- Holds the upper, fixed bearing of the ball screw that feeds a grinding head, below the plate that carries the feed motor.
- Datum: the screw's axis at the plate's underside. The part hangs from this face, on four M8 × 30 screws that come down through 15 mm of the plate. They stand 56 mm to each side of the axis, and 25 mm in front of it and behind.
- Bearing unit: a flange 68 mm square and 22 mm thick rests on the part from above, 87 mm below the datum. Its 57 mm pilot reaches 30 mm further down. Four M6 screws on a 70 mm circle.
- A coupling of 49 mm diameter turns between 47 mm below the datum and the motor. Its lower clamp screw is tightened from the front.
- Room: a channel 140 mm wide, with its rear wall 55 mm behind the axis. The moving saddle passes 55 mm in front. The ball nut's screw heads rise to 175 mm below the datum.
- Load along the screw, either way: at the motor's peak of 7.2 N·m, with 5 mm lead and 90% efficiency, 7.2 × 2π / 0.005 × 0.9 = 8.1 kN.
- Clean room with some moisture. 60 a year.

A U of steel, open to front and rear, carries the bearing in its floor and leaves the coupling free above it. A key reaches the clamp screw through the open front.

It is milled from a block of C45 and nickel-plated against moisture. One solid piece has no joint between bearing seat and plate that could give under the feed.

It is 132 mm wide, which leaves 4 mm at each side of the channel, and 84 mm deep, with 13 mm free in front and behind. The gap between the legs is 92 mm, for the 68 mm flange.

The floor is 28 mm thick. Its weakest section is beside the 57 mm bore, where 84 − 57 = 27 mm of width remains. Taken as a beam between the middles of the legs, 112 mm apart, it sees 8.1 kN × 112 / 4 = 227 N·m. That is about 65 MPa, well within C45.

The legs are 20 mm thick, so that each takes two M8 threads in its upper end. The inner corners have a 10 mm radius.

The model, in FreeCAD:

```python
"""Bearing hanger. Its datum, the screw's axis at the plate's underside, lies at (0, 250, 605); y points to the rear, z up."""

import math
import FreeCAD as App
import Part
from FreeCAD import Vector

Z = Vector(0, 0, 1)
PITCH = {6: 1, 8: 1.25}


def polar(r, angle):
    return r * math.cos(math.radians(angle)), r * math.sin(math.radians(angle))


def pair(half, middle=0):
    return middle - half, middle + half


def block(xs, ys, zs):
    return Part.makeBox(xs[1] - xs[0], ys[1] - ys[0], zs[1] - zs[0], Vector(xs[0], ys[0], zs[0]))


def drill(spots, d, depth):
    """Cylinders down from spots."""
    return [Part.makeCylinder(d / 2, depth, p, -Z) for p in spots]


def tap(spots, d, length, grip):
    """Tapped holes for cap screws, whose shanks pass through grip before they reach spots."""
    return drill(spots, d, length + 3 * PITCH[d] - grip)


WAY_Y = 195 + 55
CROWN_Z = 605

seat = 486 + 32
hanger = block(pair(66), pair(42, WAY_Y), (seat - 28, CROWN_Z))

opening = block(pair(46), pair(42, WAY_Y), (seat, seat + 200))
corners = [e for e in opening.Edges
           if abs(e.CenterOfMass.z - seat) < 0.01 and abs(abs(e.CenterOfMass.x) - 46) < 0.01]
opening = opening.makeFillet(10, corners)

pilot = drill([Vector(0, WAY_Y, seat)], 57, 28)

support_spots = []
for k in range(4):
    x, y = polar(70 / 2, 45 + 90 * k)
    support_spots.append(Vector(x, WAY_Y + y, seat))
support_screws = tap(support_spots, 6, 35, 22)

hanger_spots = [Vector(x, y, CROWN_Z) for x in pair(56) for y in pair(25, WAY_Y)]
hanger_screws = tap(hanger_spots, 8, 30, 15)

hanger = hanger.cut(opening)
for hole in pilot + support_screws + hanger_screws:
    hanger = hanger.cut(hole)

result = hanger.removeSplitter()
Part.show(result)
```
